This cover closes the electronics bay under a small camera drone and must let its heat out; 15,000 are needed a year, for dry outdoor use, and only the user's hand loads it. Heights z count from the ground, x from the centreline and y toward the tail: the cover meets the floor's underside at z 59.4 from y -49 to 71, flush with a hull about 32 mm to each side at y 0 and about 50 mm at the rear hinges, and fixes to four bosses with 1.8 mm holes that end at z 52.2, at (±13, -43.2) and (±14, 65). Inside are a 29 x 36 mm heat sink centred at y -11.5 and reaching down to z 44, a finned radio cooler of 29 x 21 mm at y 32.5 that reaches z 41, a sensor barrel 8 mm across at y 50 that looks down, a USB-C socket (+x) and a card slot (-x) at y 34.2, and hinge screws with 6 mm heads at (±43, 58).

The cover has to be light, open in the right places and quick to remove. I mould it in PC-ABS as a shallow tray with 1.2 mm walls, parted at its rim; the sides lean 8°, so it leaves the mould easily.

Its underside lies at z 41, which leaves 1.8 mm between the heat sink and the inner face. Eight slots of 26 x 1.8 mm under that sink give about 370 mm² for air. The radio cooler stands in a window with 0.6 mm round it, and the sensor looks through a 9 mm hole.

Four hollow towers reach up to the bosses and sink the screw heads, so 6.5 mm screws are long enough. Notches 13 mm wide in the rim free the USB plug and the card; their sides lean 3° because the mould's halves shut there. Two 6.8 mm holes reach the hinge screws with the cover on.

The model, in CadQuery:

```python
"""Belly cover."""

import math
import cadquery as cq

WALL = 1.4
PIN_DRAFT = 0.6
CORNER_R = WALL / 2
CLEAR_D = 2.4
TOWER_D, TOWER_BORE, TOWER_SEAT = 7, 4.7, 1.3  # hollow towers that sink the screw heads
FRONT = dict(z=98.5)
REAR = dict(hinge=(43, 58), z=60)
SEAT_Z = 0.8
SHOULDER_LIP = 15.8
SHOULDER_UNDER = -5.6
PIN_SCREW_HEAD = (6, 0.8)
PLAN = [(0, -116), (13, -115.4), (23.5, -113.4), (30, -109), (32.9, -100), (33.3, -85), (33.4, -60), (33.4, -25), (33.4, 5), (32.6, 32), (29.6, 60), (24.8, 87)]
LOWER_DRAFT = 3
BELLY_DRAFT = 8
FRONT_SEAM, REAR_SEAM, NOSE_SEAM = FRONT["z"] + SEAT_Z, REAR["z"] + SHOULDER_LIP, 91.5
SEAM = [(-150, NOSE_SEAM), (-104, NOSE_SEAM), (-86, FRONT_SEAM), (-33, FRONT_SEAM), (36, REAR_SEAM), (120, REAR_SEAM)]
FLOOR_TOP = REAR["z"] + SEAT_Z
FLOOR = FLOOR_TOP - WALL
BULKHEAD_Y = -49
BELLY_Z = 41
BELLY_END = 71
REAR_SHOULDER = [(40, 0), (48, 46.5, 5), (51.2, 56, 8), (48.6, 67.4, 3), (75.5, 0)]
BELLY_SCREWS = [(13, -43.2), (14, 65)]
VENTS, VENT = [-30 + 4.5 * i for i in range(8)], (26, 1.8)
PORT_Y, PORT_W, PORT_SILL = 34.2, 13, (50.3, 51.4)  # notches in the belly's rim for the USB plug at +x and the memory card at -x; warm air leaves by them too
BELLY_SEAM = (45, 0.25)  # the line across the belly's rear face: its height and step
BOARD_Z, BOARD_T = 51, 1.2
SINK = (29, 36, 6.5)
RADIO_CAN_Y = 32.5
RADIO_SINK = 21  # a shorter length of the same finned profile, whose fins stand in a window of the belly
FLOW_AT = (0, 50)
SIDES = (1, -1)


def tan(degrees):
    return math.tan(math.radians(degrees))


def rect(x0, x1, y0, y1):
    return [(x0, y0), (x1, y0), (x1, y1), (x0, y1)]


def centred(w, h, x=0, y=0):
    return rect(x - w / 2, x + w / 2, y - h / 2, y + h / 2)


def pairs(points):
    """Each point and its mirror image across the centre plane."""
    return [(side * p[0], *p[1:]) for p in points for side in SIDES]


def outline(points, z=0, inset=0):
    """A closed wire through convex corners (x, y, own radius), anticlockwise, moved in by inset."""
    flat, marks = [cq.Vector(p[0], p[1], z) for p in points], []
    for i, p in enumerate(flat):
        a, b = (p - flat[i - 1]).normalized(), (flat[(i + 1) % len(flat)] - p).normalized()
        turn = math.atan2(a.cross(b).z, a.dot(b))
        inward = cq.Vector(-a.y - b.y, a.x + b.x, 0).normalized()
        p = p + inward * (inset / math.cos(turn / 2))
        radius = points[i][2] if len(points[i]) > 2 else 0
        if radius:
            radius = max(radius - inset, 0.25)
            run = radius * math.tan(turn / 2)
            marks.append((p - a * run, p + inward * (radius / math.cos(turn / 2) - radius), p + b * run))
        else:
            marks.append((p,))
    edges = []
    for mark, following in zip(marks, marks[1:] + marks[:1]):
        if len(mark) > 1:
            edges.append(cq.Edge.makeThreePointArc(*mark))
        edges.append(cq.Edge.makeLine(mark[-1], following[0]))
    return cq.Wire.assembleEdges(edges)


def stack(points, levels):
    """The outline lofted straight through levels (z, inset)."""
    return cq.Solid.makeLoft([outline(points, z, inset) for z, inset in levels], True)


def drafted(points, z0, z1, draft):
    """The outline at z0, narrowing toward z1."""
    return stack(points, [(z0, 0), (z1, abs(z1 - z0) * tan(draft))])


def peg(x, y, z0, z1, d, draft=PIN_DRAFT):
    """A round boss or hole of diameter d at z0, narrowing toward z1."""
    high = abs(z1 - z0)
    base, way = cq.Vector(x, y, z0), cq.Vector(0, 0, math.copysign(1, z1 - z0))
    if draft:
        return cq.Solid.makeCone(d / 2, d / 2 - high * tan(draft), high, base, way)
    return cq.Solid.makeCylinder(d / 2, high, base, way)


def tower(x, y, z0, z1):
    return peg(x, y, z1, z0, TOWER_D, -PIN_DRAFT)


def tower_bore(x, y, z0, z1):
    """Room for the screw's head and the driver from below, and the hole for its shank."""
    return [peg(x, y, z1 - TOWER_SEAT, z0 - 1, TOWER_BORE, -PIN_DRAFT), peg(x, y, z1 - TOWER_SEAT - 0.5, z1 + 2, CLEAR_D, 0)]


def seam_z(y):
    for (y0, z0), (y1, z1) in zip(SEAM, SEAM[1:]):
        if y < y1:
            return z0 + (z1 - z0) * (y - y0) / (y1 - y0)


def eased_seam_z(y):
    return sum(seam_z(y + step) for step in range(-12, 13, 3)) / 9


def hull_points():
    """Points round the plan, each with its way inward: from one tail corner round the nose to the other."""
    curve = cq.Edge.makeSpline([cq.Vector(-x, y, 0) for x, y in PLAN[:0:-1]] + [cq.Vector(x, y, 0) for x, y in PLAN])
    tail_y = PLAN[-1][1]
    round_nose = []
    for i in range(-24, 25):
        share = 0.5 + 0.5 * (0.45 * i / 24 + 0.55 * (i / 24) ** 3)
        p, way = curve.positionAt(share), curve.tangentAt(share)
        near_tail = max(0, (p.y - 30) / (tail_y - 30)) ** 2
        round_nose.append((p.x, p.y, -way.y, way.x * (1 - near_tail) - near_tail))
    return round_nose


def hull(*levels):
    """The plan lofted straight through levels, each a function of y that gives its inset and height."""
    plan, wires = hull_points(), []
    for level in levels:
        points = []
        for x, y, in_x, in_y in plan:
            inset, z = level(y)
            points.append(cq.Vector(x + in_x * inset, y + in_y * inset, z))
        nose = cq.Edge.makeSpline(points, parameters=list(range(len(points))))
        wires.append(cq.Wire.assembleEdges([nose, cq.Edge.makeLine(points[-1], points[0])]))
    return cq.Solid.makeLoft(wires, True)


def shoulder_plan(rows, inner_x):
    """A shoulder's outline; its first and last rows give the y at which it runs into the body."""
    def run_in(y, corner):
        return inner_x, y + (corner[1] - y) * (inner_x - 28) / (corner[0] - 28), 0

    return [run_in(rows[0][0], rows[1]), *rows[1:-1], run_in(rows[-1][0], rows[-2])]


def belly_skin(t):
    def level(z, more=0):
        return lambda y: (t + more + (eased_seam_z(y) - FLOOR) * tan(LOWER_DRAFT) + (FLOOR - z) * tan(BELLY_DRAFT), z)

    top, edge = FLOOR + t, BELLY_Z + 1.6 + 0.4 * t
    ends = stack(rect(-60, 60, BULKHEAD_Y, BELLY_END), [(top + 1, t), (edge, t + 0.6), (BELLY_Z - 2, 4.2 + 1.4 * t)])
    rows = [(REAR_SHOULDER[0][0], 0), *REAR_SHOULDER[1:-1], (BELLY_END - 0.6, 0)]
    ear = stack(shoulder_plan(rows, 20 - 2 * t), [(top, t + 0.9), (REAR["z"] + SHOULDER_UNDER + t, t + 1.1)])
    return (
        cq.Workplane(obj=hull(level(top), level(edge), level(BELLY_Z + t, 1.6 - 0.6 * t)))
        .intersect(cq.Workplane(obj=ends))
        .union(cq.Workplane(obj=ear))
        .union(cq.Workplane(obj=ear.mirror("YZ")))
    )


def upright_corner(edge, y):
    """Whether the edge is one of the cavity's upright corners at the end wall near y."""
    c = edge.Center()
    return abs(c.x) > 10 and abs(c.y - y) < 1 and BELLY_Z + WALL - 0.1 < c.z < BOARD_Z + 2


def shoulder_corner(edge):
    """Whether the edge runs round the floor of a shoulder, at the foot of its wall."""
    c = edge.Center()
    return abs(c.x) > 30 and abs(c.z - (REAR["z"] + SHOULDER_UNDER + WALL - 0.2)) < 0.1 and not edge.IsClosed()


cover = belly_skin(0).cut(belly_skin(WALL - 0.2))
for end_y in (BULKHEAD_Y + 2, BELLY_END - 2):
    cover = cover.edges().filter(lambda e: upright_corner(e, end_y)).fillet(CORNER_R)

for x, y in pairs(BELLY_SCREWS):
    cover = cover.union(cq.Workplane(obj=tower(x, y, BELLY_Z + 0.9, BOARD_Z + BOARD_T)))
    cover = cover.union(cq.Workplane(obj=peg(x, y, BELLY_Z + 1, BELLY_Z + 2, TOWER_D + 2, 45)))
    for bore in tower_bore(x, y, BELLY_Z, BOARD_Z + BOARD_T):
        cover = cover.cut(cq.Workplane(obj=bore))

base = cq.Workplane("XY", origin=(0, 0, BELLY_Z))
vents = base.pushPoints([(0, y) for y in VENTS]).slot2D(*VENT).extrude(WALL)  # under the drive board's heat sink
window = (
    cq.Workplane("XY", origin=(0, RADIO_CAN_Y, BELLY_Z))
    .rect(SINK[0] + 1.2, RADIO_SINK + 1.2)
    .extrude(WALL)
    .edges("|Z")
    .fillet(0.8)
)
flow = cq.Workplane("XY", origin=(*FLOW_AT, BELLY_Z)).circle(4.5).extrude(WALL)  # the flow sensor looks down
cover = cover.cut(vents).cut(window).cut(flow)

for side, sill in zip(SIDES, PORT_SILL):
    cover = cover.cut(cq.Workplane(obj=drafted(centred(10, PORT_W, side * 30, PORT_Y), sill, FLOOR + 1, draft=-3)))
rear_step = drafted(rect(-60, 60, BELLY_END - 0.5 - BELLY_SEAM[1], BELLY_END + 5), BELLY_SEAM[0], BELLY_Z, draft=-2)
cover = cover.cut(cq.Workplane(obj=rear_step))
for x, y in pairs([REAR["hinge"]]):  # the rear hinges' screws
    cover = cover.cut(cq.Workplane(obj=peg(x, y, REAR["z"] + SHOULDER_UNDER, FLOOR, PIN_SCREW_HEAD[0] + 0.8, 0)))
cover = cover.edges().filter(shoulder_corner).fillet(CORNER_R - 0.1)

result = cover
```
